Four small outrunner motors lift a camera drone. Each needs a fixed part that carries the stator and both bearings and bolts to a plastic seat. Datum: the seat's face is z 0, on the motor axis.

- Seat: 24.4 mm across, with M2 screws from below at radius 8 (45° and 225°) and radius 6 (135° and 315°). They reach 2.7 mm above the face.
- Three pegs on the seat, 3.8 mm across and 1.5 high, at radius 9.5 and 0°, 90° and 270°. Three 1.3 mm leads come in at 180°.
- Stator: bore 8.04 mm, stack from z 5 to 11, glued to this part.
- Turning magnet ring: 23 mm outside, lower edge at z 3.4.
- Two ball bearings, 3 × 6 × 2.5 mm, the lower one flush with z 0. The shaft pulls up on the lower one with about 2.6 N.

Peak torque is 0.068 N m. Cooling air should pass. That makes 200,000 a year, used outdoors.

Two bearing seats in line matter most. I turn the base from 6061 bar, then mill, drill, tap and anodise it. A die casting would still need the seats and threads machined.

The flange is 23 mm across and 3 mm thick. That leaves 0.4 mm under the turning ring and gives the M2 screws their full 2.7 mm of thread.

A tube 8 mm across rises to z 11.8 and centres the stator, which stands on a 9.4 mm step at z 5. The stator slips on with 0.02 mm all round, and glue in that gap keeps it from turning: the peak torque is 17 N at the tube's 4 mm radius, or 0.11 MPa over 150 mm², which is little for a retaining adhesive. Each end of the tube has a 5.99 mm seat, a light press on the 6 mm bearing, with 1 mm of wall round the upper one. Between the seats a 5.2 mm bore leaves a land 6.8 mm long. It holds the bearings apart, and the shaft's upward pull drives the lower bearing against it, so lift doesn't rely on the press fit.

Four notches, 4 mm wide, cut the rim. Three take the pegs and the fourth the leads; what stays open passes air.

CAD program (build123d, mm):

```python
"""Motor base."""

import math
from build123d import *

MOTOR_D, FLANGE, TUBE_D, TUBE_TOP, STEP_D = 23, 3, 8, 11.8, 9.4
MOTOR_HOLES = [(8, 45), (6, 135), (8, 225), (6, 315)]  # the 16 and 12 mm pattern of M2 screws: radius, angle
NOTCH_WIDTH, NOTCH_R = 4, 7.5
BEARING_WIDTH = 2.5
LAND_D = 5.2
STATOR_Z = 5
BEARING_SEAT = 5.99
MOTOR_SCREWS = [(r * math.cos(math.radians(a)), r * math.sin(math.radians(a))) for r, a in MOTOR_HOLES]


def turned(profile):
    with BuildPart() as part:
        with BuildSketch(Plane.XZ):
            Polygon(*profile, align=None)
        revolve(axis=Axis.Z)
    return part.part


r, seat, land = MOTOR_D / 2, BEARING_SEAT / 2, LAND_D / 2
with BuildPart() as base:
    add(turned([(seat + 0.2, 0), (r - 0.3, 0), (r, 0.3), (r, FLANGE), (STEP_D / 2, FLANGE), (STEP_D / 2, STATOR_Z), (TUBE_D / 2, STATOR_Z),
                (TUBE_D / 2, TUBE_TOP - 0.3), (TUBE_D / 2 - 0.3, TUBE_TOP), (seat + 0.2, TUBE_TOP), (seat, TUBE_TOP - 0.2), (seat, TUBE_TOP - BEARING_WIDTH),
                (land, TUBE_TOP - BEARING_WIDTH), (land, BEARING_WIDTH), (seat, BEARING_WIDTH), (seat, 0.2)]))
    with BuildSketch():  # notches for cooling air and the leads
        with PolarLocations(NOTCH_R + 5, 4):
            SlotOverall(10, NOTCH_WIDTH)
        with Locations(MOTOR_SCREWS):
            Circle(1)
    extrude(amount=FLANGE, mode=Mode.SUBTRACT)

result = base.part
```
